On each side of a spray drone a level bar runs between the front and rear legs and carries half of the tank. Design that bar.

Datum: its own midpoint. The legs' axes cross its line at ±264 mm. They are 18 mm thick and lean 67° to it. A tee at each leg holds the bar in a 20 mm bore, with 5 mm pegs that stand into it from both sides at ±238 mm and fix its position. Two clamps with 20 mm bores grip it at ±65 mm. In a 3 g pull-up each clamp brings 225 N downward. The load hangs inboard of the bar, so it also tries to roll. Chemical spray and daily rinsing. The machine has two; we build 300 machines a year.

All its neighbours grip a 20 mm round, so a plain length of drawn tube does the job: 6061-T6, sawn, drilled in a jig and anodised against the chemicals.

Taken as resting at the legs, the bar sees 225 N x 199 mm = 45 N·m between the clamps. A wall of 1.5 mm gives 375 mm³, so the stress is 119 MPa, under half of yield.

The length is 498 mm. A leaning leg comes nearest to the tube's end at one edge, 14 mm from where the axes cross. The end stops 15 mm short, which leaves 1 mm and lets me saw it square instead of coping it to the leg.

Cross holes of 5.2 mm go through both walls 11 mm from each end, in line with each other. The 5 mm pegs enter them, keep the bar from rolling and fix the distance between the legs.

The part in CadQuery (millimetres):

```python
"""Rail. It runs along Z from one end at z = 0; its midpoint, the brief's datum, is at z = 249."""

import math
import cadquery as cq

LEG_R = 198
KNEE_Z = 440
SKID_X = 335
SKID_Z = 16
SKID_CORNER_Y = 378
RAIL_D, RAIL_WALL, RAIL_Z, RAIL_SHORT = 20, 1.5, 250, 15
TEE_PEG = 5
TEE_PEG_X = 26
SIGNS = (-1, 1)


def sin(degrees):
    return math.sin(math.radians(degrees))


def cos(degrees):
    return math.cos(math.radians(degrees))


def polar(r, angle):
    return r * cos(angle), r * sin(angle)


def tube(d, wall, length):
    return cq.Workplane("XY").circle(d / 2).circle(d / 2 - wall).extrude(length)


LEG_XY = polar(LEG_R, 60)
KNEE, HEEL = cq.Vector(*LEG_XY, KNEE_Z), cq.Vector(SKID_X, SKID_CORNER_Y, SKID_Z)
LEG_UP = (KNEE - HEEL).normalized()
TEE_AT = HEEL + LEG_UP * ((RAIL_Z - SKID_Z) / LEG_UP.z)
RAIL_L = 2 * round(TEE_AT.y - RAIL_SHORT)
RAIL_HOLES, PEG_HOLE = [RAIL_L / 2 + s * (TEE_AT.y - TEE_PEG_X) for s in SIGNS], TEE_PEG + 0.2

pegs = (
    cq.Workplane("YZ")
    .pushPoints([(0, z) for z in RAIL_HOLES])
    .circle(PEG_HOLE / 2)
    .extrude(RAIL_D, both=True)
)
rail = tube(RAIL_D, RAIL_WALL, RAIL_L).cut(pegs)

result = rail
```
